Under a robot's crosswise carriage, a 10 mm wide toothed belt stands on edge, and rollers on upright axes press on its back to lead it round the drive pulley. For this roller, the belt's straight run lies 29.85 mm from the axis and the pulley's axis 49.2 mm away; the pulley measures 33.7 mm over the belt. The belt may not be bent backwards round less than 40 mm. The roller turns on one 698 bearing (8 × 19 × 6 mm), centred on the belt, 11 mm below the carriage plate. An 11 mm collar meets the bearing's inner ring from above, and an M6 cap screw's head, 10 mm across, from below. The load is 0.53 kN. Build 800 a year.

The straight run sets the diameter at 60 mm, well over the belt's 40 mm limit, with about 2.3 mm left to the belt on the pulley. A width of 12 mm gives the belt 1 mm on each side and leaves 5 mm under the carriage plate.

With the bearing in the belt's middle plane, the pull doesn't tilt the roller, so one bearing is enough. Its seat is bored from below, 9 mm deep and 0.015 mm under 19. The bearing fills the inner 6 mm, and the screw's head sits partly in the remaining 3 mm.

Above the bearing a 3 mm shoulder with a 16 mm bore stops the outer ring only, and the 11 mm collar passes through it freely. I turn the roller from 11SMnPb30 bar and bore the seat in the same chucking as the rim, so that it runs true.

The model, in CadQuery:

```python
"""Cross idler."""

import cadquery as cq

CROSS_IDLER = 60
CROSS_IDLER_W = 12
BEARING_PRESS = 0.015
CROSS_IDLER_BORE = 16
B698_OUTSIDE = 19
B698_WIDTH = 6


r, seat, rib, half, lead = CROSS_IDLER / 2, (B698_OUTSIDE - BEARING_PRESS) / 2, CROSS_IDLER_BORE / 2, CROSS_IDLER_W / 2, 0.5
roller = (
    cq.Workplane("XZ")
    .polyline([
        (rib, half),
        (rib, B698_WIDTH / 2),
        (seat, B698_WIDTH / 2),
        (seat, lead - half),
        (seat + lead, -half),
        (r - lead, -half),
        (r, lead - half),
        (r, half - lead),
        (r - lead, half),
    ])
    .close()
    .revolve(360, (0, 0), (0, 1))
)

result = roller
```
